This pinion drives a servo's output gear and is its most heavily loaded small gear: 0.98 N m in, 3.14 N m at the output. The output gear has 37 teeth of module 0.4 at 25 degrees, shifted in by 0.6 module, 9.6 mm away; the ratio is 37 : 11. The pinion turns on a fixed 2 mm hardened pin between aluminium faces 8 mm apart. From the lower face, the output gear fills z = 0.2 to 5.3, and the pinion's own wheel z = 5.5 to 7.75, with a 4.3 mm bore and 11 tooth-shaped seats reaching 4.588. Play on the pin may add no more than 0.2 degrees at the output. It runs greased; 6,000 a year.

At the output gear's 7.4 mm pitch radius, 3.14 N m is 424 N on the teeth. Eleven teeth of module 0.4 are few, so I shift them out by 0.6. That leaves 0.93 mm of metal between root and bore, where unshifted teeth would leave 0.69. The full teeth are 5.35 mm long and cover the output gear's whole face.

Above them the same teeth are turned and ground to 4.6 mm for the wheel's seats, 0.012 tight.

Play decides the bore. At 7.4 mm radius, 0.05 mm would show as 0.39 degrees; 0.02 mm shows as 0.15. The bore is therefore 2.02 mm, reamed soft and lapped after the 16MnCr5 is case-hardened. Collars 3.1 mm across keep the teeth off the aluminium and leave 0.1 mm of end play.

CAD program (build123d, mm):

```python
"""Fourth pinion. z = 0 is the shoulder on which the wheel sits, 5.5 above the brief's lower face; the heights in FOURTH count from the servo's floor, 13.1 below that face."""

import math
from collections import namedtuple
from build123d import *

ON_FLOOR = (Align.CENTER, Align.CENTER, Align.MIN)


def polar(radius, angle, centre=(0, 0)):
    return centre[0] + radius * math.cos(math.radians(angle)), centre[1] + radius * math.sin(math.radians(angle))


EDGE_BREAK = 0.15


class Gear(namedtuple("Gear", "module teeth shift low high")):
    """Involute teeth that stand from the height low to the height high."""

    pitch_r = property(lambda g: g.module * g.teeth / 2)
    tip_r = property(lambda g: g.pitch_r + g.module * min(1 + g.shift, MOST_ADDENDUM))
    root_r = property(lambda g: g.pitch_r + g.module * (g.shift - 1.25))
    base_r = property(lambda g: g.pitch_r * math.cos(math.radians(PRESSURE_ANGLE)))
    face = property(lambda g: g.high - g.low)


Compound_gear = namedtuple("Compound_gear", "wheel pinion spigot_d pin_d pin_length play")
PRESSURE_ANGLE, MOST_ADDENDUM, BACKLASH = 25, 1.3, 0.01  # the pinions are shifted out and topped, for stout teeth on a thick rim
THIRD_SHIFT = 0.55
FOURTH_SHIFT = 0.6
REAMED_PLAY = 0.02
THRUST_H = 0.15
THRUST_WALL = 0.55
FOURTH = Compound_gear(Gear(0.4, 24, -THIRD_SHIFT, 18.6, 20.85), Gear(0.4, 11, FOURTH_SHIFT, 13.25, 18.6), 4.6, 2, 16, REAMED_PLAY)


def flank_angle(gear, radius, wider=0.0):
    """Half the angle that a tooth takes at this radius."""
    involute = lambda angle: math.tan(angle) - angle
    pressure = math.radians(PRESSURE_ANGLE)
    thickness = gear.module * (math.pi / 2 + 2 * gear.shift * math.tan(pressure)) - BACKLASH + wider
    return math.degrees(thickness / (2 * gear.pitch_r) + involute(pressure) - involute(math.acos(min(gear.base_r / radius, 1))))


def teeth_plan(gear, wider=0.0):
    """All teeth of a gear, the first on +x; drawn wider, they give the room for these teeth."""
    start_r, pitch = max(gear.base_r, gear.root_r), 360 / gear.teeth
    flank = (start_r, (2 * start_r + gear.tip_r) / 3, gear.tip_r)
    with BuildSketch() as plan:
        with BuildLine():
            for middle in (k * pitch for k in range(gear.teeth)):
                edge = lambda radius, side, turn=0: polar(radius, middle + turn + side * flank_angle(gear, radius, wider))
                for side in (-1, 1):
                    ThreePointArc(*(edge(radius, side) for radius in flank))
                    if start_r > gear.root_r:
                        Line(edge(gear.root_r, side), edge(start_r, side))
                ThreePointArc(edge(gear.tip_r, -1), polar(gear.tip_r, middle), edge(gear.tip_r, 1))
                ThreePointArc(edge(gear.root_r, 1), polar(gear.root_r, middle + pitch / 2), edge(gear.root_r, -1, pitch))
        make_face()
    return plan.sketch


def pin_hole_d(stage):
    """The pinion's bore: the pin and its play."""
    return stage.pin_d + stage.play


def thrust_d(stage):
    return stage.pin_d + 2 * THRUST_WALL


stage = FOURTH

with BuildPart() as gear:
    with BuildSketch(Plane.XZ):
        end, spigot_r = stage.wheel.face, stage.spigot_d / 2
        Polygon((0, 0), (spigot_r, 0), (spigot_r, end - EDGE_BREAK), (spigot_r - EDGE_BREAK, end), (0, end), align=None)
    revolve(axis=Axis.Z)
    with BuildSketch():
        add(teeth_plan(stage.pinion))
    extrude(amount=stage.wheel.face, mode=Mode.INTERSECT)
    with BuildSketch():
        add(teeth_plan(stage.pinion))
    extrude(amount=-stage.pinion.face)
    with Locations((0, 0, -stage.pinion.face - THRUST_H)):
        Cylinder(thrust_d(stage) / 2, stage.pinion.face + stage.wheel.face + 2 * THRUST_H, align=ON_FLOOR)
    Hole(pin_hole_d(stage) / 2)

result = gear.part
```
